- Stiffens the top or bottom edge of a folding door's outer leaf and hinges it to the next leaf. Two per door, 800 a year.
- Datum: the fold pin's axis; x along the leaf, y towards the chamber.
- The leaf is clear plastic, 6 mm thick and 231 mm wide, with its inner face at y −10. The cabinet's side is at x 238.
- Fold pin: 4 mm, fixed in the other leaf's rail. That rail's knuckle, 7 mm in radius, fills the other half of a 20 mm height, with a 0.8 mm washer between.
- A steel stop lies at y 1 when the door is shut. A gap in it, 9.5 mm to each side of the pin, lets the knuckles through. A magnet, 5 × 5 mm, must meet it at x 165.
- A lip seal on the stop presses on the rail along its length.
- Loads: half of a 1 kg leaf; 7 N at the magnet.
- Damp air, 65 °C, frequent handling.

Plastic sheet is a poor place for a hinge pin, so the rail carries knuckle, magnet and screws. I mill it from flat bar in aluminium 6061-T6. It is light, and black anodising resists the damp. At 800 a year a shaped extrusion would still need the knuckle milled.

The bar is 20 mm high and 9 mm thick, from the leaf at y −10 to y −1. That leaves 2 mm to the stop for the seal. The magnet's seat is 3 mm deep, so the 5 mm magnet stands 2 mm proud and touches the steel.

The knuckle is 9.6 mm high, half of what the washer leaves. The bar is cut back 10 mm round the pin above it, so the other knuckle can turn. The pin hole is reamed to 4.1 mm and runs freely.

Reaching 236.5 mm from the pin, the rail ends 1.5 mm from the cabinet's side and gives the seal an almost unbroken land. Two M4 threads, at 20 and 205 mm, hold the leaf near its ends.

The part in CadQuery (millimetres):

```python
"""Left rail. Lies upside down in the door, so that its knuckle rides on the right rail's."""

from math import sqrt
import cadquery as cq

HALF = 220  # half of the width between the cabinet's sides
FOLD = (18, -280)
LEAF_OUT = -16
LEAF_T = 6
RAIL_HALF = HALF - 1.5
WASHER_T = 0.8
PIN_HOLE = 4.1
RAIL_H = 20
RAIL_T = 9
KNUCKLE_R = 7
LAP = 10
RAIL_OUT, KNUCKLE_H = LEAF_OUT + LEAF_T, (RAIL_H - WASHER_T) / 2
RAIL_IN = RAIL_OUT + RAIL_T
LEFT_SCREWS = (-20, -205)
DOOR_GAP = 2
CATCH_X = (40, -165)
MAGNET_T = 5
MAGNET_SEAT = 5.1
INSIDE_R = 4.5


def rail_outline(length):
    """A rail running to +x from its knuckle."""
    # centre of the fillet between the knuckle and the rail's inner side
    fillet_y = RAIL_IN + INSIDE_R
    fillet_x = sqrt((KNUCKLE_R + INSIDE_R) ** 2 - fillet_y**2)
    k = KNUCKLE_R / (KNUCKLE_R + INSIDE_R)
    start = (-KNUCKLE_R / 2, -KNUCKLE_R * sqrt(3) / 2)
    return (
        cq.Workplane("XY")
        .moveTo(*start)
        .lineTo(2, RAIL_OUT)
        .lineTo(length, RAIL_OUT)
        .lineTo(length, RAIL_IN)
        .lineTo(fillet_x, RAIL_IN)
        .tangentArcPoint((fillet_x * k, fillet_y * k), relative=False)
        .threePointArc((-KNUCKLE_R, 0), start)
        .close()
    )


lap = (
    cq.Workplane("XY", origin=(0, 0, KNUCKLE_H))
    .rect(2 * LAP, 2 * LAP)
    .extrude(RAIL_H - KNUCKLE_H)
)
inner_side = cq.Workplane("XZ", origin=(0, RAIL_IN, RAIL_H / 2))
screws = (
    inner_side.pushPoints([(abs(x), 0) for x in LEFT_SCREWS])
    .circle(4 / 2)
    .extrude(RAIL_T)
)
magnet = (
    inner_side.pushPoints([(abs(CATCH_X[1]), 0)])
    .circle(MAGNET_SEAT / 2)
    .extrude(MAGNET_T - DOOR_GAP)
)
pin = cq.Workplane("XY").circle(PIN_HOLE / 2).extrude(RAIL_H)

result = (
    rail_outline(RAIL_HALF + FOLD[0])
    .extrude(RAIL_H)
    .cut(lap)
    .cut(screws)
    .cut(magnet)
    .cut(pin)
)
```
